We need the middle housing of a 100 W servo motor, 50,000 a year. It holds the stator and carries away about 25 W. Datum: its front face, on the motor axis; X points to the lead side.

- Front flange and rear bracket are 40 square and 46.5 apart. Their O-ringed spigots fit bores of 36 (front, 2.6 long) and 37 (rear, 2.9 long).
- Stator: 37.05 diameter, from 8 to 35. It must stay tight at 100 °C against 0.95 N m. A 2 mm pin at 27, on the X side, keys it.
- Two M3 tie screws pass 22.5 from the axis, at 45 and 225 degrees.
- Mounting screws with 7 mm heads sit 23 from the axis, at 135 and 315 degrees, just behind the flange.
- A 2 mm dowel enters each end at (17.8, 11.5), 3.8 deep.
- Lead outlet on the X side: M2 screws 6.8 either side of the middle, at 39.8; lead bush 9.1 x 3.4, centred at 41.8.

Splash and dust outside.

The outline is the same along the whole length, so I saw it from an extruded 6063-T6 profile and bore it in one chucking, which keeps both spigot bores in line with the stator. Aluminium carries the heat and allows a hot fit: bored to 37.00 it grips with 0.05 mm, and at 100 °C about 0.017 of that is left.

The front 8 mm stay at 36. The step is the shoulder that places the stator. Lead-ins of 0.3 at both ends spare the O-rings.

The flats leave 1.5 mm of wall. Two corners stay full for the 3.4 mm tie-screw holes. The other two get V flutes along the whole length, 0.17 mm clear of the screw heads. Their root leaves only 0.8 mm over the stator, the frame's weakest place. The M2 threads sit 6.8 off the middle, where the round bore leaves 2.8 mm of metal. Dowel and pin holes are 1.98, so the pins stay in the frame. Paint protects the outside.

The part in build123d (millimetres):

```python
"""Frame."""

from math import cos, radians, sin
from build123d import *

LEAD_IN = 0.3
SQUARE, CORNER_R, FLANGE_T = 40, 2.5, 5
FIXING_ANGLES = (135, 315)
TIE_CIRCLE = 45
TIE_HOLE_D = 3.4
TIE_ANGLES = (45, 225)
DOWEL_AT = (17.8, 11.5)
DOWEL_L = 6
DOWEL_OUT = 2.2
DOWEL_SEAT_D = 1.98
FRAME_L = 46.5
RELIEF_ROOT, RELIEF_ANGLE = 19.2, 150  # flutes for the heads of ISO 4762 M4 bolts, and for their key
FRONT_BORE, STATOR_BORE = 36, 37
SMALL_D = 2
STACK_Z = 13
STATOR_PIN_Z = 32
POWER_Z = 44.8
BUSH_WALL = 0.8
BLOCK_SCREW_X = 6.8
WIRE_Z = 46.8
WIRE_SLOT = (7.5, 1.8)
WINDOW = (WIRE_SLOT[0] + 2 * BUSH_WALL, WIRE_SLOT[1] + 2 * BUSH_WALL)


def polar(diameter, angle):
    return (diameter / 2 * cos(radians(angle)), diameter / 2 * sin(radians(angle)))


TIE_HOLES = [polar(TIE_CIRCLE, a) for a in TIE_ANGLES]


def body_section(width, root, corner):
    """The square with a flute in each of the two corners behind the fixing holes."""
    flank = Vector(polar(SQUARE, RELIEF_ANGLE / 2))
    with BuildSketch() as section:
        Rectangle(width, width)
        with Locations(*[Rot(0, 0, a) for a in FIXING_ANGLES]):
            Polygon((root, 0), (root + flank.X, -flank.Y), (SQUARE, 0), (root + flank.X, flank.Y), align=None, mode=Mode.SUBTRACT)
        fillet(section.vertices(), corner)
    return section.sketch


def turned(*points):
    """Half the section of a round piece, from (diameter, z) corners."""
    with BuildSketch(Plane.XZ) as section:
        with BuildLine():
            Polyline(*[(d / 2, z) for d, z in points], close=True)
        make_face()
    return section.sketch


shoulder = STACK_Z - FLANGE_T
side = Plane((SQUARE / 2, 0, POWER_Z - FLANGE_T), x_dir=(0, 1, 0), z_dir=(1, 0, 0))
with BuildPart() as frame:
    extrude(body_section(SQUARE, RELIEF_ROOT, CORNER_R), FRAME_L)
    revolve(turned((0, 0), (FRONT_BORE + 2 * LEAD_IN, 0), (FRONT_BORE, LEAD_IN), (FRONT_BORE, shoulder), (STATOR_BORE, shoulder),
                   (STATOR_BORE, FRAME_L - LEAD_IN), (STATOR_BORE + 2 * LEAD_IN, FRAME_L), (0, FRAME_L)), Axis.Z, mode=Mode.SUBTRACT)
    with Locations(*TIE_HOLES):
        Hole(TIE_HOLE_D / 2)
    with Locations((*DOWEL_AT, 0), (*DOWEL_AT, FRAME_L)):
        Cylinder(DOWEL_SEAT_D / 2, 2 * (DOWEL_L - DOWEL_OUT), mode=Mode.SUBTRACT)
    with BuildSketch(side):
        with Locations((0, STATOR_PIN_Z - POWER_Z)):
            Circle(DOWEL_SEAT_D / 2)
    extrude(amount=-SQUARE / 4, mode=Mode.SUBTRACT)
    # window and two M2 holes for the power outlet
    with BuildSketch(side):
        with Locations((0, WIRE_Z - POWER_Z)):
            SlotOverall(*WINDOW)
        with GridLocations(2 * BLOCK_SCREW_X, 0, 2, 1):
            Circle(SMALL_D / 2)
    extrude(amount=-SQUARE / 4, mode=Mode.SUBTRACT)

result = frame.part
```
